We need the spine of a small walking robot's trunk, two a year. It stands on the pelvis deck, carries two gyroscopes and holds up the top plate.

Measure from the deck's top face above the hip axis: x back, y right, z up.

- Deck screws, M2.5: x = 5 and 22.5, y = ±9. The front pair comes from below, where no spanner reaches the upper side.
- Top plate: its underside falls 6° toward the rear. M2.5 screws come from above at x = -6.6, y = ±10, z = 92.8.
- Battery: x = 3.5 to 24.5, z = 3 to 41, long edges rounded to 9.5 mm. A 2 mm pad goes under it.
- Gyroscopes: two 27 mm cubes, 25 g each, one above the other with 1 mm between, on the rear face above the battery. They may rise up to 10 mm above the top plate.
- Controller brackets begin at y = ±14.5.

When the robot is caught by its hand line, 7 N pulls upward at the top plate, at x = -7.

A single strip can be foot, back and top flange at once, so I cut it from 1 mm aluminium 5052 and fold it three times. It is 28 mm wide, which leaves 0.5 mm to the brackets on each side.

From the foot the strip leans back and passes 0.2 mm ahead of the battery. Just above the battery it bends forward by 13°. The upper part is 50 mm long and flat, and takes both gyroscopes, 55 mm high together with 7 mm standing above the corner. The flange runs forward under the top plate at its 6° slope.

The front foot holes and the flange holes are 4.2 mm, for M2.5 clinch nuts, because no spanner reaches them. The rear foot holes are plain, 2.7 mm.

The flange nuts sit 4 mm from the side edges and from the front edge. Makers of M2.5 clinch nuts ask for 4.8 mm, so a flange cut straight to its final size would be 0.8 mm short and its edges would bulge. I therefore cut the blank with 1 mm more on these three edges, which gives the nuts 5 mm, and file it to size once they are pressed in. It can't stay that wide, because its sides would run 0.5 mm into the brackets.

The hand line pulls 12 mm ahead of the front foot screws. That is 7 N × 12 mm = 84 N·mm on 3.3 mm³ between the holes: 26 MPa, against a yield of 193 MPa.

The part in CadQuery (millimetres):

```python
"""Mast. The spine: its foot lies under the battery, its back carries the gyroscopes, its flange the top plate.

Here z is measured from the hip axis, so the deck's top face is at z = 36.
"""

import cadquery as cq

FRAME_T = 1
M25_CLEAR = 2.7
CLINCH_HOLE = 4.2  # for an M2.5 self-clinching nut
DECK_Z = 36
DECK_BACK = 26
CONTROLLER_X = -21.5
CONTROLLER_LEAN = 3
MOUNT_Z = 38
MOUNT_RISE = 9
MAST_W, MAST_FOOT_X, MAST_LEAN, MAST_UPPER, MAST_TOP_X, MAST_FLANGE = 28, -1, 6, 50, 15.5, 9.5
MAST_SCREWS = [(x, y) for x in (5, 22.5) for y in (-9, 9)]
TOP_SCREWS = [(10, -10), (10, 10)]  # the blank has 1 more on the flange's three free edges, filed off once the clinch nuts are in
HALF_CHEST = MOUNT_RISE + MOUNT_Z
CHEST_FOOT = cq.Location((CONTROLLER_X, 0, DECK_Z), (0, 1, 0), CONTROLLER_LEAN)
NECK = CHEST_FOOT * cq.Location((0, 0, 2 * HALF_CHEST), (0, 1, 0), CONTROLLER_LEAN)
MAST_TOP = (NECK * cq.Location((MAST_TOP_X, 0, -FRAME_T / 2))).toTuple()[0]
MAST = cq.Location(MAST_TOP, (0, 1, 0), -MAST_LEAN)


def folded(middle, thickness, width):
    """A sheet whose middle runs through these points of the XZ plane, with a bend at each corner."""
    points = [cq.Vector(x, y, 0) for x, y in middle]
    runs = [(b - a).normalized() for a, b in zip(points, points[1:])]
    normals = [cq.Vector(-r.y, r.x, 0) for r in runs]
    mitres = [normals[0], *((a + b) * (1 / (1 + a.dot(b))) for a, b in zip(normals, normals[1:])), normals[-1]]
    left, right = (
        [(p + m * (side * thickness / 2)).toTuple()[:2] for p, m in zip(points, mitres)] for side in (1, -1)
    )
    sheet = cq.Workplane("XZ").polyline(right + left[::-1]).close().extrude(width / 2, both=True)
    for k in range(1, len(runs)):
        inner, outer = (left, right) if runs[k - 1].cross(runs[k]).z > 0 else (right, left)
        for (x, y), radius in ((inner[k], thickness), (outer[k], 2 * thickness)):
            sheet = sheet.edges("|Y").edges(cq.selectors.NearestToPointSelector((x, 0, y))).fillet(radius)
    return sheet


waist = (MAST * cq.Location((0, 0, -MAST_UPPER))).toTuple()[0]
tip = (NECK * cq.Location((MAST_TOP_X - MAST_FLANGE, 0, -FRAME_T / 2))).toTuple()[0]
z = DECK_Z + FRAME_T / 2
middle = [(DECK_BACK, z), (MAST_FOOT_X, z), *((p[0], p[2]) for p in (waist, MAST_TOP, tip))]

foot = cq.Workplane("XY", origin=(0, 0, z))
foot_nuts = foot.pushPoints(MAST_SCREWS[:2]).circle(CLINCH_HOLE / 2).extrude(2 * FRAME_T, both=True)
foot_screws = foot.pushPoints(MAST_SCREWS[2:]).circle(M25_CLEAR / 2).extrude(2 * FRAME_T, both=True)
top_nuts = (
    cq.Workplane(cq.Plane(NECK))
    .pushPoints(TOP_SCREWS)
    .circle(CLINCH_HOLE / 2)
    .extrude(2 * FRAME_T, both=True)
)

result = folded(middle, FRAME_T, MAST_W).cut(foot_nuts).cut(top_nuts).cut(foot_screws)
```
